On a beach robot, a beam slides up and down a fixed guide shaft, beside a turning bar. Design the piece that holds the lower ends of both. Datum: the guide shaft's axis at the top of the cross tube; x to the rear, z up.

- Guide shaft: 12 mm, lower end at z 3, upper end held at z 451 to 470. Side load 120 N, about 40 up.
- Turning bar: axis at x -40, 8 mm journal from z 0 to 5, bearing 8 x 16 x 5. An 18 mm collar on it comes down to z 15.
- Cross tube: x -20 to 20, M5 threads at y ±17.
- Room: an upright's face stands at y 25, and part of the beam passes down in front, from x -55 forward.
- The beam stops at z 20 on a 3 mm rubber buffer, 10 across, at x -40, y 18, with up to 75 N.
- Blown sand and salt water.
- Two a year.

A shaft seat, a bearing seat, a pocket and a stop face have to share one small block. For two a year, it is printed in PA12 powder, and both seats are then sized in one jig so that they stay parallel.

The block is 67 x 48 x 17 mm. Its height leaves exactly the buffer's 3 mm under the beam. The guide shaft stands in a 12.1 mm seat 14 mm deep. Over 12 x 14 mm, 120 N is only 0.7 MPa on average. The shaft's upper end is held too, so the load's height puts hardly any lever on the seat.

The turning bar stands ahead of the cross tube, so its bearing is pressed in from below, up to a shoulder. Above it, a 24 mm pocket with its floor at z 7 lets the collar come down. The pocket is open in front so that sand runs out, and a 4 mm hole drains the shaft's seat. The two M5 heads are sunk, clear of the beam.

By itself, the 13.5 mm hole in the pocket's floor would be a well 2 mm deep over the bearing, and keep sand and salt water there. So a slot 4 mm wide runs from this well out to the front, with its floor at z 5, level with the bearing's top. It takes less than a tenth of the bearing's shoulder.

The part in build123d (millimetres):

```python
"""Shaft foot."""

from build123d import *

TYRE_D = 400
AXLE_Z = TYRE_D / 2
RAIL_H = 80
DECK = AXLE_Z + RAIL_H / 2
CROSS_X = 380
BEAM_LOW = 296
BEAM_HIGH = 616
BEAM_H = 72
SHAFT_SEAT = 12.1
GUIDE_X, GUIDE_Y, GUIDE_LOW = -CROSS_X, 170, 243
BUFFER_T = 3
FOOT_TOP = BEAM_LOW - BEAM_H / 2 - BUFFER_T
HEAD_LOW = BEAM_HIGH + BEAM_H / 2 + BUFFER_T
FOOT_SCREWS = [(GUIDE_X, GUIDE_Y + side * 17) for side in (-1, 1)]
DRIVE_X = -420
SMALL_BEARING = (8, 16, 5)
NYLON_PRESS = 0.05  # seats in printed pieces are reamed so much under size, and end in a groove
BIN_PIVOT = (GUIDE_X, -138)
BIN_SHAFT_D = 10
BIN_SHAFT_Z = (DECK + 5, HEAD_LOW + 20)
BIN_SHAFT_PLAY = (0.1, 0.3)
BIN_STOP = (4, 18, 46)
SPRING_WIRE = 1.6
SPRING_R = 8.5
SPRING_PEG = (13, 19, 4)
X = Vector(1, 0, 0)
Z = Vector(0, 0, 1)
CUT = Mode.SUBTRACT
ON_BASE = (Align.CENTER, Align.CENTER, Align.MIN)


def block(x0, x1, y0, y1, z0, z1, r=0, along=Axis.Z, mode=Mode.ADD):
    """A box between these limits, with its edges along one axis rounded."""
    box = Solid.make_box(abs(x1 - x0), abs(y1 - y0), abs(z1 - z0), Plane((min(x0, x1), min(y0, y1), min(z0, z1))))
    add(box.fillet(r, box.edges().filter_by(along)) if r else box, mode=mode)


def rod(d, start, way, length, mode=Mode.ADD):
    with Locations(Plane(start, z_dir=way)):
        Cylinder(d / 2, length, align=ON_BASE, mode=mode)


def hole(d, start, way, depth):
    rod(d, start, way, depth, CUT)


def seat(d, start, way, depth, lead=0.5):
    """A bore with a lead-in."""
    hole(d, start, way, depth)
    with Locations(Plane(start, z_dir=way)):
        Cone(d / 2 + lead, d / 2, lead, align=ON_BASE, mode=CUT)


def run_out(depth):
    return 1 if depth < 10 else 2


def reamed_seat(d, start, way, depth):
    """A bearing's seat in a printed piece; the reamer runs out in a groove ahead of the shoulder."""
    seat(d - NYLON_PRESS, start, way, depth)
    hole(d + 0.6, Vector(start) + way * (depth - run_out(depth)), way, run_out(depth))


FOOT_AT = Vector(GUIDE_X, GUIDE_Y, DECK)
driven = True

(_, outside, width), x, y = SMALL_BEARING, BIN_PIVOT[0], -BIN_PIVOT[1]
with BuildPart() as foot, Locations(-FOOT_AT):
    block(DRIVE_X - 12, GUIDE_X + 15, GUIDE_Y - 24, GUIDE_Y + 24, DECK, FOOT_TOP, 4)
    if driven:
        reamed_seat(outside, (DRIVE_X, GUIDE_Y, DECK), Z, width)
        hole(13.5, (DRIVE_X, GUIDE_Y, DECK), Z, FOOT_TOP - DECK)
        block(DRIVE_X - 12, DRIVE_X, GUIDE_Y - 2, GUIDE_Y + 2, DECK + width, FOOT_TOP, mode=CUT)  # drains the well over the bearing to the front
    else:
        (near, far, thick), leg, (behind, out, high) = SPRING_PEG, SPRING_R + SPRING_WIRE / 2, BIN_STOP
        block(x - leg - thick - 2, GUIDE_X + 15, y - far - 2, GUIDE_Y - 16, DECK, FOOT_TOP, 4)
        block(x - leg - thick, x - leg, y - far, y - near, FOOT_TOP, FOOT_TOP + 6)
        block(x + out - 6, x + out + 6, y + behind + BUFFER_T, y + behind + BUFFER_T + 8, DECK, DECK + high + 6, 1)
        seat(BIN_SHAFT_D + BIN_SHAFT_PLAY[1], (x, y, FOOT_TOP), -Z, FOOT_TOP - BIN_SHAFT_Z[0])
        hole(4, (x, y, BIN_SHAFT_Z[0] + 1.5), X, 15)  # drain
    seat(SHAFT_SEAT, (GUIDE_X, GUIDE_Y, FOOT_TOP), -Z, FOOT_TOP - GUIDE_LOW)
    hole(4, (GUIDE_X, GUIDE_Y, GUIDE_LOW + 1.5), X, 15)  # drain
    block(DRIVE_X - 12, DRIVE_X + 12, GUIDE_Y - 12, GUIDE_Y + 12, DECK + width + 2, FOOT_TOP, mode=CUT)  # room for the turning bar's collar; sand runs out in front
    for x, y in FOOT_SCREWS:
        hole(5.5, (x, y, DECK), Z, 11)
        hole(10, (x, y, FOOT_TOP), -Z, 6)

result = foot.part
```
